Two three-lobe rotors turn in this chamber and move milk, cream or syrup at up to 8 bar, touching nothing. Datum: the back face, midway between shafts 32 mm up and down.

- Rotors: 87.7 mm across, 47.7 mm long, starting 15.15 mm forward. Pressure moves them sideways by an estimated 0.15 to 0.23 mm.
- Shaft seals: a 44 mm housing enters 10 mm from behind, with a 5 mm water hole in each side, 5.5 mm forward and 19° above level in the upper housing, below level in the lower; a rubber ring, 39.4 mm across and 3.5 mm deep, lies level with the chamber floor round a 35 mm carbon. Flush water crosses each seal from side to side, on G1/8 fittings.
- Pipe ends, 50.8 mm outside and 47.5 mm inside, are welded on 70 mm either side.
- Flat front cover: M10 studs at ±51.5, ±64.5; 3 mm O-ring.
- Gearbox behind: M6 screws at ±41, ±75, put in from the front; 8 mm dowels at (20, 80), (−20, −80), seen from behind.

It is washed with 80 °C caustic. 300 yearly.

The chamber is 152.1 mm high, 88.4 mm wide and 48 mm deep. Rotor tips clear it by 0.18 mm at top and bottom and by 0.33 mm at the sides, where pressure moves them. The tightest place is between the two, as the chamber's end arcs are centred 31.85 mm up and down, 0.15 mm inside the shafts. A rotor moved 0.23 mm sideways has 0.33 − √(0.23² + 0.15²) = 0.055 mm left there, about 33° from level, and still 0.04 mm if the case shifts 0.015 mm on its dowels. A chamber 152 mm high and 88.3 mm wide would leave 0.005 mm, less than that shift, and the rotor could touch. Each rotor face has 0.15 mm. Chamber and seal seats are cut in one set-up, which keeps them in line.

The ports lie 32 mm forward. At the chamber's middle, 39 mm, their bores would reach 62.75 mm and cut into the O-ring groove, whose floor is at 60.7 mm. They dip 6.75 mm below the chamber floor instead, and a 45° cone leads the liquid up. Stubs of the pipe's own section stand 8 mm out for the weld.

The groove is 2.3 mm deep and squeezes the O-ring 23%. Gearbox screws are sunk 7 mm, under the cover. Slanting 4 mm ducts take flush water to the seals.

316L suits food and caustic. At 300 a year, casting tooling costs less than milling the chamber from solid. The casting is then milled and polished.

CAD program (build123d, mm):

```python
"""Rotor case."""

import math
from build123d import *

CENTRES = 64
SHAFTS = [(0, -CENTRES / 2), (0, CENTRES / 2)]  # drive shaft below, lay shaft above
EDGE = 0.3
LEAD_IN = 0.5
G18, G12 = 9.73, 20.96  # ISO 228 G1/8 and G1/2
TAPS = {4: (0.7, 3.3), 6: (1, 5), 8: (1.25, 6.8), 10: (1.5, 8.5), G18: (0.907, 8.8), G12: (1.814, 19)}  # pitch, tap drill
CLEAR = {4: 4.5, 6: 6.6, 8: 9, 10: 11}  # ISO 273
CASE_W = 124
CASE_H = 186
CASE_L = 63
ARCH_R = 95
STUDS = [(x, y) for x in (-51.5, 51.5) for y in (-64.5, 64.5)]
STUD_TAP = 15
PORT_AT, PORT_FACE, STUB_FACE, STUB_R = 32, 98, 70, 4
TUBE_D = 50.8
PORT_D = 47.5
FERRULE_L = PORT_FACE - STUB_FACE
PORT_END, SCOOP = 44, 10  # a cone leads each bore up onto the chamber's floor
FLUSH_Y, FLUSH_AT, FLUSH_TAP, FLUSH_MOUTH = 52, 13.5, 9, 10.8  # G1/8: each seal's flush water goes in at one side and out at the other
CHAMBER_W, CHAMBER_H, CHAMBER_L = 88.4, 152.1, 48  # wider at the sides, where the shafts bend to
FLOOR = CASE_L - CHAMBER_L
GROOVE_D = 95
GROOVE_W = 3.7
GROOVE_DEEP = 2.3
CASE_SCREWS = [(x, y) for x in (-41, 41) for y in (-75, 75)]
SINK_D, SINK_DEEP = 11, 7
DOWELS = [(-20, -80), (20, 80)]
DOWEL_D = 8
DOWEL_DEEP = 12
SEAL_D = 39.4
TAIL_D = 35
GUIDE_D = TAIL_D + 0.2
SLIDING_L = 3.5
SEAL_STEP = FLOOR - SLIDING_L
HOUSING_D = 44
HOUSING_TO = 10
DUCT_D = 4
DUCT_X = 57
DUCT_L = 42
INLET_AT = 5.5
DUCT_SLANT = math.degrees(math.atan2(FLUSH_Y - CENTRES / 2, DUCT_X))
LOCATE = 0.03
UP, DOWN = (Align.CENTER, Align.CENTER, Align.MIN), (Align.CENTER, Align.CENTER, Align.MAX)
SEALS = [Rot(Z=a) * Pos(*SHAFTS[1]) for a in (180, 0)]
INLETS = [Rot(Z=a) * Pos(HOUSING_D / 2, 0, INLET_AT) * Rot(Y=90) for a in (DUCT_SLANT, 180 - DUCT_SLANT)]
DUCT_MOUTHS = [Vector(s * DUCT_X, FLUSH_Y - CENTRES / 2, FLUSH_AT) for s in (1, -1)]
DUCTS = [seal * Plane(mouth, z_dir=mouth - inlet.position).location for seal in SEALS for mouth, inlet in zip(DUCT_MOUTHS, INLETS)]


def turned(*points):
    """A half section of (diameter, z) points, revolved about z."""
    with BuildPart() as part:
        with BuildSketch(Plane.XZ):
            Polygon(*[(d / 2, z) for d, z in points], align=None)
        revolve(axis=Axis.Z)
    return part.part


def ring(bore, outside, z0, z1):
    return turned((bore, z0), (outside, z0), (outside, z1), (bore, z1))


def lead_in(d, z, deep):
    """The chamfer that eases the seal's rubber ring or housing into a bore whose mouth is at z."""
    return turned((0, z), (d + 2 * abs(deep), z), (d, z + deep), (0, z + deep))


def drill_depth(d, depth):
    return depth + 3 * TAPS[d][0]


def tapped(d, depth):
    """A blind tapped hole below z = 0, with its tap drill."""
    core, deep = TAPS[d][1], drill_depth(d, depth)
    return turned((0, 0), (d, 0), (d, -depth), (core, -depth), (core, -deep), (0, -deep - 0.3 * core))


def reamed(d, depth):
    """A blind reamed hole below z = 0, with its drill."""
    core = round(d - 0.2, 1)
    return turned((0, 0), (d, 0), (d, -depth), (core, -depth), (core, -depth - 1), (0, -depth - 1 - 0.3 * core))


def arched(width=CASE_W, stock=0):
    """The outline of cover, case and gearbox lugs."""
    with BuildSketch() as sketch:
        Rectangle(width + 2 * stock, 2 * CASE_H)
        for s in (1, -1):
            with Locations((0, s * (ARCH_R - CASE_H / 2))):
                Circle(ARCH_R + stock, mode=Mode.INTERSECT)
    return sketch.sketch


sides = [Plane((s * CASE_W / 2, 0, PORT_AT), x_dir=(0, 0, 1), z_dir=(s, 0, 0)) for s in (1, -1)]
with BuildPart() as case:
    extrude(arched(), CASE_L)
    chamfer(case.faces().filter_by(Plane.XY).edges(), EDGE)
    with Locations(*sides):
        Cylinder(TUBE_D / 2, STUB_FACE - CASE_W / 2, align=UP)
    fillet(case.edges().filter_by(lambda e: e.is_closed and abs(e.center().X) < STUB_FACE - 1), STUB_R)
    with BuildSketch(Plane.XY.offset(CASE_L)):
        SlotOverall(CHAMBER_H, CHAMBER_W, rotation=90)
    extrude(amount=-CHAMBER_L, mode=Mode.SUBTRACT)
    with BuildSketch(Plane.XY.offset(CASE_L)):
        SlotCenterToCenter(CENTRES, GROOVE_D + GROOVE_W, rotation=90)
        SlotCenterToCenter(CENTRES, GROOVE_D - GROOVE_W, rotation=90, mode=Mode.SUBTRACT)
    extrude(amount=-GROOVE_DEEP, mode=Mode.SUBTRACT)
    with Locations(*sides):
        end = PORT_END - CASE_W / 2
        add(turned((0, FERRULE_L), (PORT_D, FERRULE_L), (PORT_D, end), (PORT_D - 2 * SCOOP, end - SCOOP), (0, end - SCOOP)), mode=Mode.SUBTRACT)
        with Locations((FLUSH_AT - PORT_AT, -FLUSH_Y), (FLUSH_AT - PORT_AT, FLUSH_Y)):
            add(tapped(G18, FLUSH_TAP), mode=Mode.SUBTRACT)
            Cone(0, FLUSH_MOUTH / 2, FLUSH_MOUTH / 2, align=DOWN, mode=Mode.SUBTRACT)
    with Locations(*DUCTS):
        add(turned((0, 0), (DUCT_D, 0), (DUCT_D, -DUCT_L), (0, -DUCT_L - 0.3 * DUCT_D)), mode=Mode.SUBTRACT)
    with Locations(*SHAFTS):
        Hole(GUIDE_D / 2)
        Hole(HOUSING_D / 2, HOUSING_TO)
        add([ring(0, SEAL_D, SEAL_STEP, FLOOR), lead_in(SEAL_D, FLOOR, -EDGE), lead_in(HOUSING_D, 0, LEAD_IN)], mode=Mode.SUBTRACT)
    with Locations(-Plane.XY), Locations(*DOWELS):
        add(reamed(DOWEL_D + LOCATE, DOWEL_DEEP), mode=Mode.SUBTRACT)
    with Locations(Plane.XY.offset(CASE_L)):
        with Locations(*STUDS):
            add(tapped(10, STUD_TAP), mode=Mode.SUBTRACT)
        with Locations(*CASE_SCREWS):
            CounterBoreHole(CLEAR[6] / 2, SINK_D / 2, SINK_DEEP)

result = case.part
```
